The fixed end of a breaker's opening spring needs a seat between its ground end coil and a painted wall of 12.7 mm mild steel; 300 are wanted a year. The spring is 122 mm outside and 80 mm inside, of 21 mm wire, and its end coil must stay centred on a round guide foot, 76.2 mm in diameter, that stands 32 mm out of the wall on the same axis. The force swings between 5.8 and 19.4 kN over 10,000 fast operations, and another wall runs parallel to the axis, 67 mm away.

Without a seat the end coil would work through the paint and into soft steel. A flat ring of C45, zinc-plated, takes the wear instead and spreads 19.4 kN over its 7060 mm², or 2.7 MPa on the wall.

The outside equals the spring's, 122 mm, so the coil is carried over its full width and 6 mm stays free to the side wall. The bore is 76.8 mm, which slips over the guide foot with 0.3 mm a side and needs no other fixing, as the spring always presses on it.

Thickness is limited by the foot. At 9.53 mm the ring leaves 22.5 mm of it standing, just more than the 21 mm wire that it has to centre. The ring is a plain profile, cut by laser from plate.

CAD program (CadQuery, mm):

```python
"""Seat ring."""

import cadquery as cq

GUIDE_D = 76.2
SEAT_RING_T = 9.53
OPENING_SPRING = dict(outer=122, wire=21, coils=15.5, free=592, fitted=436)  # 19.4 to 5.8 kN, 1370 J; hot-coiled, ground, peened and preset

bore = GUIDE_D + 0.6
d = OPENING_SPRING["outer"]
length = SEAT_RING_T

result = cq.Workplane("XY").circle(d / 2).circle(bore / 2).extrude(length)
```
